The upper and lower skins of the drone's body, both 0.7 mm thick, meet in a sharp leading edge. On the right flank nothing lies behind that edge for them to hold to. Give them something, so that the edge stays closed in flight and survives handling.

Datum: the nose, x right, y forward, in mm. The edge runs straight, swept back 23°, from a nose block that ends at x 160 to the wing joint at x 498. The joint's line is 19.5° off the flight direction, running outward toward the front, and the skins stop 0.4 short of it. At x 395 the skins' inner faces are 3.6 apart 1 behind the edge, and 13 apart 5 behind it. Their full surfaces are given. Ribs stand at x 350 and along the wing joint, and begin about 7.3 and 6.7 behind the edge.

We build 150 drones a year. Keep it very light.

Two skins that meet at a point have almost no area to glue. The strip provides it: a channel that fills the wedge behind the edge, with one flank bonded to each skin and its open side to the rear.

The flanks are 1 mm thick. They reach back 7.3 mm at the nose block, where there is no rib, and 4.9 mm at the wing joint, which stops them about 1.8 mm short of the nearest rib. The web in front, 1.1 to 1.7 mm thick, ties them together, so the skins cannot peel apart. A solid wedge would add weight and no glue area.

The section changes all the way along, because the body flattens toward the wing. That rules out a bought profile. Powder printing in PA12 follows the surfaces at no extra cost, with 0.1 mm left for glue on each side. The strip starts 0.3 mm from the nose block and ends 0.3 mm inside the skins' edge, so it never touches the wing.

The model, in CadQuery:

```python
"""Right nose strip. x and y run from the nose; z runs up from the ground under the lowered feet, and the nose is at z 235."""

import math
import cadquery as cq

SKIN = 0.7
BOND = 0.1
INSIDE = SKIN + BOND
SWEEP = math.tan(math.radians(23))
NOSE_ROUND, NOSE_POINT, LEAD_BACK = 15, 0.12, 4
CREASE_X, NOTCH_X, ROOT_X, KINK_X, END_X = 99, 193, 395, 985, 1318
TIP_Z = 221
STATIONS = {0: (235, -660, 236, 108, 68), CREASE_X: (249, -631, 240, 92, 70), NOTCH_X: (258, -506, 240, 44, 17),
            ROOT_X: (263, -508, 238, 38, 11), KINK_X: (269, -663, 263, 22, 9), END_X: (TIP_Z, -732, TIP_Z, 9, 9)}
HUMP = ((1.5, 3.4, 3.0), (1.6, 3.6, 3.0))
FOIL = ((3.3, 2.2, 1.5), (3.8, 1.8, 2.6))
KINK_FOIL = ((3.3, 2.0, 0.3), (3.8, 3.6, 5.5))
TIP_FOIL = ((3.1, 2.5, 2.6), (3.1, 2.5, 2.6))
SHAPES = {0: HUMP, CREASE_X: HUMP, NOTCH_X: FOIL, ROOT_X: FOIL, KINK_X: KINK_FOIL, END_X: TIP_FOIL}
BLEND = tuple(NOTCH_X + 4.5 * k for k in range(-2, 3))
FLANK = tuple(CREASE_X + (BLEND[0] - CREASE_X) * k / 5 for k in range(6))
STUB = (BLEND[-1], ROOT_X)
STUB_END = (ROOT_X, 520)
SEAM_ANGLE, SEAM_GAP = 19.5, 0.4
SEAM = cq.Plane(
    origin=(ROOT_X, STATIONS[ROOT_X][1], 0),
    xDir=(math.cos(math.radians(SEAM_ANGLE)), -math.sin(math.radians(SEAM_ANGLE)), 0),
    normal=(0, 0, 1),
)
SEAM_STRIP, STRIP_T, STRIP_JOINT = (0.02, 0.04, 0.08), 1, 160  # the strips behind the body's leading edge: front, inside and rear


def mix(a, b, s):
    return a + (b - a) * s


def between(x):
    """Leading edge, trailing edge, and the weights of the upper and the lower curve, between two stations."""
    xs = list(STATIONS)
    k = min(sum(x > v for v in xs[1:]), len(xs) - 2)
    a, b = xs[k], xs[k + 1]
    s = swell = (x - a) / (b - a)
    lead = -SWEEP * x - LEAD_BACK
    if k == 0:
        s = (math.hypot(x, NOSE_ROUND) - NOSE_ROUND) / (math.hypot(b, NOSE_ROUND) - NOSE_ROUND)
        lead, swell = (-SWEEP * b - LEAD_BACK) * s, s * mix(0.6, 1, s)
    elif k == 1:
        swell = s * mix(1.7, 1, s)
    weights = [mix(STATIONS[a][3 + i] * p, STATIONS[b][3 + i] * q, swell) for i in (0, 1) for p, q in zip(SHAPES[a][i], SHAPES[b][i])]
    return [lead, *(mix(p, q, s) for p, q in zip(STATIONS[a][:3], STATIONS[b][:3])), *weights]


def station(x):
    """The section at x. The body's flank runs out into the wing in a blend."""
    x = abs(x)
    row = between(x)
    if BLEND[0] < x < BLEND[-1]:
        s = (x - BLEND[0]) / (BLEND[-1] - BLEND[0])
        row = [mix(mix(a, b, s), mix(b, c, s), s) for a, b, c in zip(between(BLEND[0]), between(NOTCH_X), between(BLEND[-1]))]
    return *row[:4], (row[4:7], row[7:])


def foil(x, t, side, depth=0.0):
    """(y, z) at a depth under the upper (side 1) or lower (-1) surface; t is 0 at the leading and 1 at the trailing edge."""
    y0, z0, y1, z1, curves = station(x)
    a, b, c = curves[side < 0]

    def inside(t):
        u = t * mix(NOSE_POINT, 1, t)
        return mix(y0, y1, u), mix(z0, z1, u) + side * t * (1 - u) * (a * (1 - u) ** 2 + 2 * b * u * (1 - u) + c * u * u)

    (y, z), (ya, za), (yb, zb) = inside(t), inside(t - 1e-4), inside(t + 1e-4)
    return y, z + side * (SKIN - depth) * math.hypot(1, (zb - za) / (yb - ya))


def curve(x, side, depth, first=0.0, last=1.0):
    return [cq.Vector(x, *foil(x, mix(first, last, k / 24), side, depth)) for k in range(25)]


def closed(*runs):
    """A closed wire: each run of points is a spline, and straight lines join the runs."""
    edges = []
    for run, following in zip(runs, runs[1:] + runs[:1]):
        edges.append(cq.Edge.makeSpline(run, parameters=list(range(len(run)))))
        edges.append(cq.Edge.makeLine(run[-1], following[0]))
    return cq.Wire.assembleEdges(edges)


def lofted(section, panels):
    """One solid through section(x), smooth within each panel and creased between panels."""
    parts = [cq.Solid.makeLoft([section(x) for x in xs], len(xs) == 2) for xs in panels]
    walls = [xs[0] for xs in panels[1:]]
    faces = [f for p in parts for f in p.Faces() if not any(all(abs(v.X - x) < 1e-3 for v in f.Vertices()) for x in walls)]
    return cq.Solid.makeSolid(cq.Shell.makeShell(faces)).fix()


def seam_strip(panels):
    """A channel behind the body's leading edge, to which both shells are bonded."""
    front, inside, rear = SEAM_STRIP
    return lofted(lambda x: closed(curve(x, 1, INSIDE, rear, front), curve(x, -1, INSIDE, front, rear), curve(x, -1, INSIDE + STRIP_T, rear, inside),
                                   curve(x, 1, INSIDE + STRIP_T, inside, rear)), panels)


def make_right_nose_strip():
    strip = cq.Workplane(obj=seam_strip([FLANK, BLEND, STUB, STUB_END]))
    before_joint = cq.Workplane("YZ", origin=(STRIP_JOINT + 0.3, 0, 0)).rect(2000, 2000).extrude(-100)
    past_seam = (
        cq.Workplane(SEAM)
        .workplane(offset=200)
        .moveTo(-SEAM_GAP - 0.3, 0)
        .rect(100 + SEAM_GAP + 0.3, 500, centered=False)
        .extrude(120)
    )
    return strip.cut(before_joint).cut(past_seam)


result = make_right_nose_strip()
```
